The connector box at the rear of a welding robot has an opening 104 mm wide and 32 mm high in its wall, with an encoder back-up battery board and its leads behind, and this opening must be covered against dust and spatter. Two M4 threads lie on the opening's horizontal centre line, 60 mm to each side of its middle, a rubber gasket 0.8 mm thick when squeezed goes between, and parts of the turning turret swing past within 8 mm of the wall. There is no load beyond the screws' own clamping, the air is at 0 to 45 °C, and 400 are made a year.

With 8 mm to the passing turret, the lid has to be flat. I cut it by laser from 3 mm ABS sheet; with the gasket it stands 3.8 mm off the wall. ABS needs no paint, and a loose battery lead can't short against it.

The outline is 136 × 44 mm with 10 mm corners. It laps the opening by 16 mm at each end, which leaves room for the screws, and by 6 mm above and below. The two holes are 4.5 mm.

Two screws 120 mm apart squeeze the gasket well at the ends and less in the middle, because a plastic sheet bows. That keeps out dust and spatter but not a water jet. If washing down were asked for, the lid would need screws along its long sides too.

CAD program (CadQuery, mm):

```python
"""Battery lid. It lies with its gasket side on z = 0; y is the height above the robot's floor, and the opening's middle is at (0, 226)."""

import cadquery as cq

CLEAR = {3: 3.4, 4: 4.5, 5: 5.5, 6: 6.6, 8: 9, 10: 11}
LID_Z = 226
LID_SIZE = (136, 44)
LID_T = 3
LID_SCREWS = [(-60, LID_Z), (60, LID_Z)]

lid = (
    cq.Workplane("XY")
    .center(0, LID_Z)
    .rect(*LID_SIZE)
    .extrude(LID_T)
    .edges("|Z")
    .fillet(10)
)
holes = cq.Workplane("XY").pushPoints(LID_SCREWS).circle(CLEAR[4] / 2).extrude(LID_T)

result = lid.cut(holes)
```
